Fifty of these a year close the right side of a small tracked robot's hull to IP65 and carry two axles, each loading its bearing with up to 830 N in a landing. From midway between the axles on the hull's rim face (x forward, z up, y outward), there is at x ±74 a 10x22x6 bearing at y 5 to 11 (4.7 to 10.7 at the rear) and a 10x19x5 seal ending at y 17.5; 2.5 mm hull dowels stand at x ±105, M2.5 screws at x 0, ±34, ±74, z ±28.5, and x ±94.2, z ±20.2. A drive carrier's 5.46x1.5 mm spigots, scattered by 0.15, meet it at (97.3, 0), (82.9, -21.5) and (30.8, -6) with M2.5 screws and 3x1 O-rings, its pinion needs an 8x12x3.5 bearing at (47.8, -14.5), a 1 mm gasket covers the rim (2.5 mm wide round a 216x68 mm outline with round ends, with 6.4 mm eyes round the hull's screws and dowels, its top at z 31.5 under the lid; the hull's thick floor and rails lie flush inside it), an M3 test port is wanted, and wheel hubs start at y 18.5.

Bearings, seals and pinion must line up, so I mill the plate in one piece from 6061-T6 and paint it. It is 5 mm thick, sunk to 2.5 mm between the screws, posts and housings to save mass. Where the gasket runs along the top, 1.7 mm is left.

The housings are 27 mm across, which leaves 2.5 mm round each bearing, and end 1 mm short of the wheel hubs. The bearing goes in from inside and the seal from outside, against a 1.5 mm web, so a seal can be changed without opening the hull.

A raised field bears metal to metal on the hull and leaves 0.8 mm at the rim. This sets the gasket's squeeze at 20%, however hard the screws are tightened.

For the spigots I cut one round 5.5 mm seat to place the carrier, a slot at the far post to clock it, and a wide 5.8 mm seat between. Three tight holes would not accept the scatter. The pinion bearing's seat is 0.2 mm loose, for bedding in retaining compound.

CAD program (FreeCAD, mm):

```python
"""Right side plate.

The origin is the brief's, but here Y points up (the brief's z) and Z outward (the brief's y).
"""

import math
import FreeCAD as App
import Part
from FreeCAD import Vector

RIGHT, LEFT = -1, 1
LEAD = 0.4  # lead-in chamfer of bores
CLEAR = {2: 2.4, 2.5: 2.9, 3: 3.4, 4: 4.5}  # ISO 273 clearance holes
SUNK_HEAD = 2.24  # ISO 10642 head, in thread diameters
Z = Vector(0, 0, 1)


def polar(radius, angle):
    return radius * math.cos(math.radians(angle)), radius * math.sin(math.radians(angle))


WHEELBASE = 148
AXLE_X = WHEELBASE / 2
HULL_R, WALL, PLATE_Y = 34, 2.5, 52
GASKET_GAP = 0.8
GASKET_PLAY = 0.4
CEILING = 29
SCREW_R = 28.5
SCREW_PITCH = 34
BOSS_R = 3.2
SIDE_SCREWS = [(x, up * SCREW_R) for x in (-SCREW_PITCH, 0, SCREW_PITCH) for up in (-1, 1)]
SIDE_SCREWS += [(end * (AXLE_X + polar(SCREW_R, a)[0]), polar(SCREW_R, a)[1]) for end in (-1, 1) for a in (-90, -45, 45, 90)]
DOWEL_SLIP = 2.53
DOWEL_SLOT = 3.1
DOWEL_L = 8
DOWEL_IN = 5
DOWEL_X = 105
DOWELS = [(-DOWEL_X, 0), (DOWEL_X, 0)]
PLATE_R, PLATE_T, PLATE_EDGE = 34.5, 5, 0.5
PANEL_R, PANEL_DEPTH, PANEL_CORNER, PAD_R = 31.5, 2.5, 3.2, 4.5
HOUSING_D, HOUSING_Y, HOUSING_HOLE = 27, 69.5, 17  # bearing housings
PINION_PAD_R = 10.5  # behind the wheel
PORT = (-7, -22)
HULL_BEARING = (10, 22, 6, 13.8)  # 6900-2RS
PINION_BEARING = (8, 12, 3.5, 9.1)  # MR128-2Z
SEAL = (10, 19, 5)
HULL_SEAT = HULL_BEARING[1] + 0.01
PINION_SEAT = PINION_BEARING[1] + 0.2  # bedded in retaining compound, which sets with the bearing in line with the gearbox's shaft
PINION_RELIEF_D, PINION_RELIEF = 10.5, 0.3  # under the pinion bearing's inner ring
HULL_BEARING_Y = 57
MODULE = 1
PINION_TEETH = 24
GEAR_TEETH = 36
MOTOR_ANGLE = 209
MOTOR_AT = polar(MODULE * (PINION_TEETH + GEAR_TEETH) / 2, MOTOR_ANGLE)
SPIGOT_D = 5.5
SPIGOT_H = 1.5
POST_RING_GAP = 0.8
SPIGOT_SEAT = SPIGOT_H + POST_RING_GAP
POSTS = [polar(23.3, 0), polar(23.3, -67.5), (-43.2, -6)]
WIDE_SEAT = 5.8  # the middle post's seat is so wide, and the far post's so long, that the posts' distances may scatter by 0.15
DRIVES = [(AXLE_X, RIGHT, 0), (AXLE_X, LEFT, 0), (-AXLE_X, LEFT, 180)]  # right track, left track, flippers: axle, side, turn of the carrier


def turned(points):
    """The outline (r, z) revolved about Z."""
    corners = [Vector(r, 0, z) for r, z in [*points, points[0]]]
    return Part.Face(Part.makePolygon(corners)).revolve(Vector(0, 0, 0), Z, 360)


def sunk_hole(d, depth):
    """A clearance hole for a countersunk screw, going down from its mouth."""
    head, hole_r = SUNK_HEAD * d / 2, CLEAR[d] / 2
    return turned([(0, 0), (head, 0), (hole_r, hole_r - head), (hole_r, -depth), (0, -depth)])


def slot(length, radius):
    """A face along X with round ends, whose centres are length apart."""
    x = length / 2
    return Part.Face(Part.Wire([
        Part.LineSegment(Vector(-x, -radius, 0), Vector(x, -radius, 0)).toShape(),
        Part.Arc(Vector(x, -radius, 0), Vector(x + radius, 0, 0), Vector(x, radius, 0)).toShape(),
        Part.LineSegment(Vector(x, radius, 0), Vector(-x, radius, 0)).toShape(),
        Part.Arc(Vector(-x, radius, 0), Vector(-x - radius, 0, 0), Vector(-x, -radius, 0)).toShape(),
    ]))


def disc(radius, x, y, seam=0):
    """A round face; the seam is the angle at which its edge starts."""
    face = Part.Face(Part.Wire(Part.makeCircle(radius)))
    return face.rotated(Vector(0, 0, 0), Z, seam).translated(Vector(x, y, 0))


def pads(places, radius):
    """Discs with their seams away from the middle of the plate, where they leave the outlines whole."""
    return [disc(radius, x, y, math.degrees(math.atan2(y, x))) for x, y in places]


def grown(face, amount):
    """The face widened all round, with arcs round its corners, which all point outward."""
    edges, ends = [], []
    for edge in face.OuterWire.Edges:
        first, last = edge.ParameterRange
        middle = edge.valueAt((first + last) / 2)
        outward = edge.tangentAt((first + last) / 2).cross(Z)
        if face.distToShape(Part.Vertex(middle + outward * 0.01))[0] < 1e-6:
            outward = outward * -1
        curve = edge.Curve
        if isinstance(curve, Part.Circle):
            curve.Radius = curve.Radius + math.copysign(amount, outward.dot(middle - curve.Center))
        else:
            curve.translate(outward * amount)
        edges.append(curve.toShape(first, last))
        ends += [(edge.valueAt(t), curve.value(t)) for t in (first, last)]
    for vertex in face.OuterWire.Vertexes:
        corner = vertex.Point
        start, end = [moved for at, moved in ends if at.distanceToPoint(corner) < 1e-4]
        if start.distanceToPoint(end) > 1e-5:
            bisector = (start - corner) + (end - corner)
            bisector.normalize()
            edges.append(Part.Arc(start, corner + bisector * amount, end).toShape())
    return Part.Face(Part.Wire(Part.sortEdges(edges)[0]))


def post_places(side, posts=POSTS):
    """Where the motor carriers' posts stand on a side plate."""
    return [(x + way * u, way * v) for x, on, turn in DRIVES if on == side for way in [-1 if turn else 1] for u, v in posts]


def gasket_opening(side=RIGHT, play=0):
    """The inner edge of a side gasket, an even band with eyes round screws and dowels."""
    corner = 1  # radius of the cutter
    half_height = HULL_R - CEILING + play + corner
    ceiling = Part.makePlane(WHEELBASE + 2 * corner, 2 * half_height, Vector(-AXLE_X - corner, -side * HULL_R - half_height, 0))
    opening = slot(WHEELBASE, HULL_R - WALL - play - corner)
    opening = opening.cut([ceiling] + pads(SIDE_SCREWS + DOWELS, BOSS_R + play + corner))
    return [grown(face, corner) for face in opening.Faces]


def spigot_seats(side):
    """The first post places a carrier, the far one clocks it in a slot that points at the first, and the middle one has room all round."""
    first, middle, far = POSTS
    seats = [Part.makeCylinder(SPIGOT_D / 2, SPIGOT_SEAT, Vector(x, y, 0)) for x, y in post_places(side, [first])]
    seats += [Part.makeCylinder(WIDE_SEAT / 2, SPIGOT_SEAT, Vector(x, y, 0)) for x, y in post_places(side, [middle])]
    long_seat = slot(WIDE_SEAT - SPIGOT_D, SPIGOT_D / 2).extrude(Vector(0, 0, SPIGOT_SEAT))
    long_seat = long_seat.rotated(Vector(0, 0, 0), Z, math.degrees(math.atan2(first[1] - far[1], first[0] - far[0])))
    seats += [long_seat.translated(Vector(x, y, 0)) for x, y in post_places(side, [far])]
    return seats


def plate_panel(side):
    """The sunk panel of a side plate, scalloped round its screws.

    It runs on under the housing at -AXLE_X, which stands free in it.
    """
    ribs = post_places(side, [(0.7 * u, 0.7 * v) for u, v in POSTS[:2]] + [(0.55 * MOTOR_AT[0], 0.55 * MOTOR_AT[1])])  # from the housing to the near pads
    islands = pads(SIDE_SCREWS + post_places(side) + ribs + DOWELS + [PORT], PAD_R + PANEL_CORNER)
    islands += [disc(PINION_PAD_R + PANEL_CORNER, x, y) for x, y in post_places(side, [MOTOR_AT])]
    islands.append(disc(HOUSING_D / 2 + PANEL_CORNER, AXLE_X, 0))
    panel = slot(WHEELBASE, PANEL_R - PANEL_CORNER).cut(islands)
    return [grown(face, PANEL_CORNER) for face in panel.Faces]


HOUSING_H = HOUSING_Y - PLATE_Y
BEARING_FLOOR, SEAL_FLOOR = HULL_BEARING_Y + HULL_BEARING[2] - PLATE_Y, HOUSING_H - SEAL[2]
DOWEL_DEPTH = DOWEL_L - DOWEL_IN + 0.3
PANEL_FLOOR = PLATE_T - PANEL_DEPTH
side = RIGHT

# H7 for the bearing from inside; H8 for the seal from outside, where it is changed with only the wheel off
bearing, web, seal = HULL_SEAT / 2, HOUSING_HOLE / 2, SEAL[1] / 2
seat = turned([(0, 0), (bearing + LEAD, 0), (bearing, LEAD), (bearing, BEARING_FLOOR), (web, BEARING_FLOOR), (web, SEAL_FLOOR), (seal, SEAL_FLOOR),
               (seal, HOUSING_H - LEAD), (seal + LEAD, HOUSING_H), (0, HOUSING_H)])
small, width = PINION_SEAT / 2, PINION_BEARING[2]
pinion_seat = turned([(0, 0), (small + LEAD, 0), (small, LEAD), (small, width), (PINION_RELIEF_D / 2, width), (PINION_RELIEF_D / 2, width + PINION_RELIEF),
                      (0, width + PINION_RELIEF)])

plate = slot(WHEELBASE, PLATE_R).extrude(Vector(0, 0, PLATE_T - GASKET_GAP)).translated(Vector(0, 0, GASKET_GAP))
plate = plate.makeChamfer(PLATE_EDGE, [e for e in plate.Edges if e.BoundBox.ZLength < 0.1])
# this field bears on the hull, and sets the gasket's squeeze
plate = plate.fuse([face.extrude(Vector(0, 0, GASKET_GAP)) for face in gasket_opening(side, GASKET_PLAY)]).removeSplitter()

# the panel, and room for the housing that stands at its edge
recess = [face.extrude(Vector(0, 0, PANEL_DEPTH)).translated(Vector(0, 0, PANEL_FLOOR)) for face in plate_panel(side)]
recess.append(Part.makeCylinder(HOUSING_D / 2, PANEL_DEPTH, Vector(AXLE_X, 0, PANEL_FLOOR)))
plate = plate.cut(recess)

housings = []
for x in (-AXLE_X, AXLE_X):
    housing = Part.makeCylinder(HOUSING_D / 2, HOUSING_H - PANEL_FLOOR, Vector(x, 0, PANEL_FLOOR))
    housings.append(housing.makeChamfer(PLATE_EDGE, [e for e in housing.Edges if e.CenterOfMass.z > HOUSING_H - 0.01]))
plate = plate.fuse(housings).removeSplitter()

holes = [seat.translated(Vector(x, 0, 0)) for x in (-AXLE_X, AXLE_X)]
screw_hole = sunk_hole(2.5, PLATE_T)
holes += [screw_hole.translated(Vector(x, y, PLATE_T)) for x, y in SIDE_SCREWS + post_places(side)]
holes += spigot_seats(side)
holes += [pinion_seat.translated(Vector(x, y, 0)) for x, y in post_places(side, [MOTOR_AT])]
dowel_slot = slot(DOWEL_SLOT - DOWEL_SLIP, DOWEL_SLIP / 2).extrude(Vector(0, 0, DOWEL_DEPTH))
holes.append(dowel_slot.translated(Vector(*DOWELS[0], 0)))
holes.append(Part.makeCylinder(DOWEL_SLIP / 2, DOWEL_DEPTH, Vector(*DOWELS[1], 0)))
holes.append(Part.makeCylinder(3 / 2, PLATE_T, Vector(*PORT, 0)))
plate = plate.cut(holes)

result = plate.removeSplitter()
Part.show(result)
```
